Under each rear motor of the aircraft hangs a sprayer on a square rod. Your part is the hinge bracket between motor clamp and rod. Datum: the hinge axis, across the arm; x outboard, z up.

Above is the clamp's flat underside, 80 × 84 mm, with M5 threads at x = ±25. The rod is 30 mm square, its corners rounded by 6 mm, and turns on an M6 bolt between two nylon washers, 1.6 mm thick and 18 mm across. Its top is cut at 45°, with the point on the outboard face 32 mm above the axis.

Hanging straight down, the rod must come to a stop on that point. By hand it folds inboard by 75°, where it needs a second stop, and it should stay where it is put. Rod and sprayer weigh about 0.5 kg and shake with the motor. Spray mist all day; 2,000 brackets a year.

A U of sheet does the whole job: its web screws to the clamp and its cheeks hold the bolt. At 2,000 a year it is laser cut and bent from 3.04 mm 5052, then painted against the spray.

The web's underside lies 32 mm above the axis, so the rod's point meets it when the rod hangs straight. No separate stop is needed there.

The cheeks stand 33.2 mm apart, exactly the rod and its two washers. Tightening the M6 bolt pinches them, and this friction holds the rod at any angle.

A 5 mm cross pin at x = −25.8, z = 11.3 stops the rod's inboard face at 75°. Its holes are drilled in line after bending, because bending tolerance would put laser-cut ones out of line. The pin goes in after the web is screwed to the clamp, as it lies right under the inboard screw and blocks its key.

The web is 74 mm long and has 5.5 mm holes at x = ±25. They take M5 button-head screws, 2.75 mm high, which the rod's point clears by about 1 mm as it swings; a 5 mm cap head would stop the fold after about 11°. The cheeks taper to 13 mm below the axis.

The model, in FreeCAD:

```python
"""Rod clevis."""

import math
import FreeCAD as App
import Part
from FreeCAD import Vector

CLAMP_LEN = 80
CLAMP_TAP_X = 25
SPRING_PIN_D = 5
CLEVIS_T = 3.04
ROD = (30, 3, 6)
PIVOT_DROP = 32
ROD_FOLD = 75
CLEAR = {3: 3.4, 3.5: 3.9, 4: 4.5, 4.2: 4.6, 4.8: 5.3, 5: 5.5, 6: 6.6, 8: 9, 10: 11}
Y = Vector(0, 1, 0)
Z = Vector(0, 0, 1)
SIDES = (-1, 1)


def outline(points):
    """A face through (point, radius) pairs, its corners rounded by their radius."""
    corners = []
    for i, (point, r) in enumerate(points):
        if not r:
            corners.append([point])
            continue
        a = (points[i - 1][0] - point).normalize()
        b = (points[(i + 1) % len(points)][0] - point).normalize()
        angle = a.getAngle(b) / 2
        reach = r / math.tan(angle)
        middle = point + (a + b).normalize() * (r / math.sin(angle) - r)
        corners.append([point + a * reach, middle, point + b * reach])
    edges = []
    for corner, following in zip(corners, corners[1:] + corners[:1]):
        if len(corner) == 3:
            edges.append(Part.Arc(*corner).toShape())
        edges.append(Part.LineSegment(corner[-1], following[0]).toShape())
    return Part.Face(Part.Wire(edges))


CLAMP_TAPS = [(s * CLAMP_TAP_X, 0) for s in SIDES]
WASHER_T = 1.6
CLEVIS_W = ROD[0] + 2 * (WASHER_T + CLEVIS_T)
STOP_PIN = App.Rotation(Y, ROD_FOLD).multVec(Vector(-(ROD[0] + SPRING_PIN_D + 0.1) / 2, 0, -22))
CLEVIS_TOP = PIVOT_DROP + CLEVIS_T

half = CLAMP_LEN / 2 - 3
side = [(-half, CLEVIS_TOP + 1, 0), (-half, 4, 6), (-12, -13, 8), (14, -13, 8), (half, 14, 6), (half, CLEVIS_TOP + 1, 0)]

# The section of a bent sheet, with inside radius CLEVIS_T
outer = CLEVIS_W / 2
inner = outer - CLEVIS_T
section = [
    (outer, -20, 0),
    (outer, CLEVIS_TOP, 2 * CLEVIS_T),
    (-outer, CLEVIS_TOP, 2 * CLEVIS_T),
    (-outer, -20, 0),
    (-inner, -20, 0),
    (-inner, PIVOT_DROP, CLEVIS_T),
    (inner, PIVOT_DROP, CLEVIS_T),
    (inner, -20, 0),
]
channel = outline([(Vector(-half - 1, y, z), r) for y, z, r in section]).extrude(Vector(2 * (half + 1), 0, 0))
profile = outline([(Vector(x, -CLEVIS_W, z), r) for x, z, r in side]).extrude(Y * (2 * CLEVIS_W))
part = channel.common(profile)

holes = [
    Part.makeCylinder(6.3 / 2, 2 * CLEVIS_W, Vector(0, -CLEVIS_W, 0), Y),
    Part.makeCylinder(SPRING_PIN_D / 2, CLEVIS_W + 2, Vector(STOP_PIN.x, -CLEVIS_W / 2 - 1, STOP_PIN.z), Y),
]
for x, y in CLAMP_TAPS:
    holes.append(Part.makeCylinder(CLEAR[5] / 2, CLEVIS_T + 2, Vector(x, y, PIVOT_DROP - 1), Z))
for hole in holes:
    part = part.cut(hole)

result = part
Part.show(result)
```
